A drone's arm folds sideways on this block, which stays in the body. Origin at the centre of the face where the open arm meets it; x outward, z along the fold axis, mm.

- Decks at z = −23 and 18, each with M3 screws at x = −5 and −17, y = ±13.
- Fold axis at (0, 24). The arm's ear is 20 thick, centred on z = 0, 6 in radius. The pin has a 5 shank, an 8 shoulder from the +z side and a head with flats 8 apart; the arm mustn't turn it.
- The folded arm stops against a side face at y = 17.
- An M5 eye bolt (eye 12 x 6, on a 5 pin) pivots at (−7, −30) and pulls 700 N outward. It must swing aside.
- Leads cross in a 22 way, sealed by a 26 x 1.5 O-ring.
- 64 N of lift, 390 out; rain.
- 300 a year.

Lift puts 64 × 0.39 = 25 N m on this face, and any give is magnified at the rotor. So it is one solid piece of 7075-T6, milled in five set-ups.

The body is 22 x 34 x 41 and fills the space between the decks, with four M3 threads in each end. Two lugs hold the pin. Their gap is 20.2 for an ear of 20, and the pin's shoulder passes the near lug to press on the ear. A slot 8.1 wide and 2 deep in that lug holds the flats of the pin's head.

On the other side a lug 18 high has a 6.2 slot for the bolt's eye, open at its tip so that the bolt can swing out. A 4.98 hole grips the 5 mm pin.

The 22 cable way has mouths rounded to 1.5, because the leads bend there at every fold. The O-ring lies in a groove 1.15 deep. Pockets under both decks save weight and leave 3 mm over the cable way.

The model, in CadQuery:

```python
"""Hinge block A."""

import math
import cadquery as cq

PITCH = {2: 0.4, 2.5: 0.45, 3: 0.5, 4: 0.7, 5: 0.8}
CORE = {2: 1.6, 2.5: 2.05, 3: 2.5, 4: 3.3, 5: 4.2}
RUN_OUT = 3  # pitches of drilled hole under a blind thread
CUTTER_CORNER = 3.1
SIDES = (1, -1)
POST_LENGTH = 41
BLOCK_LENGTH, BLOCK_HALF, BLOCK_TOP = 22, 17, 18
CABLE_BORE, CABLE_MOUTH, BLOCK_POCKET, BLOCK_CORE = 22, 1.5, (15, 16), 14  # the cable way with its rounded mouths; lightening under the decks
BLOCK_FOOT = POST_LENGTH - BLOCK_TOP
BLOCK_SCREWS, BLOCK_THREAD = [(u, s * 13) for u in (-5, -17) for s in SIDES], 7.5
PIVOT = 24
PIN_D = 5
EAR_R = 6
EAR_HALF = 9
CHIN = (3, PIVOT - EAR_R)  # lugs and ear leave the parting face square to it, for the cutter
BUSH_FLANGE = 1
END_PLAY = 0.1
EAR_FACE = EAR_HALF + BUSH_FLANGE
PIN_SHOULDER = 8
PIN_FLATS = 8
PIN_SLOT = (PIN_FLATS + 0.1, 2)  # in the near lug: it holds the flats of the pin's head, so that the arm can't turn the pin in its nut
LOCK, LOCK_LUG, LOCK_END, LOCK_HALF = -30, 15.5, -36, 9
EYE = (12, 6)
EYE_AT = -7
EYE_PLAY = 0.2
LOCK_PIN_HOLE = 4.98
SEAL_SEAT = 26.4
SEAL_GROOVE = (2.1, 1.15)
POD_FILLET = 4.2


def polar(radius, angle, centre=(0, 0)):
    return (centre[0] + radius * math.cos(math.radians(angle)), centre[1] + radius * math.sin(math.radians(angle)))


EYE_FLOOR = EYE_AT - EYE[0] / 2 - 0.5


def bores(places, d, depth, z):
    """Flat-bottomed holes that start at height z; a negative depth goes down."""
    return cq.Workplane("XY", origin=(0, 0, z)).pushPoints(places).circle(d / 2).extrude(depth)


def tapped(places, size, depth, z, way):
    """Blind threads, with the drilled run-out under them."""
    thread = bores(places, size, way * depth, z)
    return thread.union(bores(places, CORE[size], way * (depth + RUN_OUT * PITCH[size]), z))


def block_pocket(s):
    return (
        cq.Workplane("XY", origin=(-BLOCK_LENGTH / 2, 0, s * BLOCK_CORE))
        .rect(*BLOCK_POCKET)
        .extrude(s * BLOCK_FOOT)
        .edges("|Z")
        .fillet(POD_FILLET)
    )


def pin_slot():
    return (
        cq.Workplane("XY", origin=(0, BLOCK_HALF - 1 + 3 * EAR_R / 2, BLOCK_TOP))
        .rect(PIN_SLOT[0], 3 * EAR_R)
        .extrude(-PIN_SLOT[1])
        .edges("|Z")
        .fillet(CUTTER_CORNER)
    )


def eye_slot():
    """Seen along the arm: a slot that is open at the lock lug's tip, with its round end about y = end."""
    width, end = EYE[1] + EYE_PLAY, LOCK + EYE[0] / 2 - 0.5
    return (
        cq.Workplane("YZ")
        .center(LOCK_END, 0)
        .slot2D(2 * (end - LOCK_END) + width, width)
        .extrude(EYE_FLOOR)
    )


def tangent(point, radius, side):
    """Where a line from point touches the circle of that radius round the hinge pin."""
    u, v = point[0], point[1] - PIVOT
    return polar(radius, math.degrees(math.atan2(v, u) + side * math.acos(radius / math.hypot(u, v))), (0, PIVOT))


def lug(low, high):
    root = (-BLOCK_LENGTH, BLOCK_HALF)
    return (
        cq.Workplane("XY", origin=(0, 0, low))
        .polyline([root, (0, BLOCK_HALF), (0, CHIN[1]), CHIN, tangent(CHIN, EAR_R, 1)])
        .threePointArc(polar(EAR_R, 45, (0, PIVOT)), tangent(root, EAR_R, -1))
        .close()
        .extrude(high - low)
    )


block = (
    cq.Workplane("XY", origin=(-BLOCK_LENGTH / 2, 0, -BLOCK_FOOT))
    .rect(BLOCK_LENGTH, 2 * BLOCK_HALF)
    .extrude(POST_LENGTH)
)
for low, high in ((EAR_FACE + 2 * END_PLAY, BLOCK_TOP), (-BLOCK_TOP, -EAR_FACE)):
    block = block.union(lug(low, high))
block = block.union(
    cq.Workplane("XY")
    .polyline([(0, -BLOCK_HALF), (0, LOCK_END), (-LOCK_LUG, LOCK_END), (-BLOCK_LENGTH, -BLOCK_HALF)])
    .close()
    .extrude(LOCK_HALF, both=True)
)
for s in SIDES:
    block = block.cut(block_pocket(s))

# the cable way is the widest round in the block so far
block = (
    block.cut(cq.Workplane("YZ").circle(CABLE_BORE / 2).extrude(-BLOCK_LENGTH))
    .edges(cq.selectors.RadiusNthSelector(-1))
    .fillet(CABLE_MOUTH)
)
block = block.cut(
    cq.Workplane("YZ")
    .circle(SEAL_SEAT / 2 + SEAL_GROOVE[0])
    .circle(SEAL_SEAT / 2)
    .extrude(-SEAL_GROOVE[1])
)
block = (
    block.cut(eye_slot())
    .cut(bores([(EYE_AT, LOCK)], LOCK_PIN_HOLE, -2 * LOCK_HALF, LOCK_HALF))
    .cut(bores([(0, PIVOT)], PIN_D, -2 * BLOCK_TOP, BLOCK_TOP))
    .cut(bores([(0, PIVOT)], PIN_SHOULDER, -BLOCK_TOP, BLOCK_TOP))
    .cut(pin_slot())
    .cut(tapped(BLOCK_SCREWS, 3, BLOCK_THREAD, BLOCK_TOP, -1))
    .cut(tapped(BLOCK_SCREWS, 3, BLOCK_THREAD, -BLOCK_FOOT, 1))
)

result = block
```
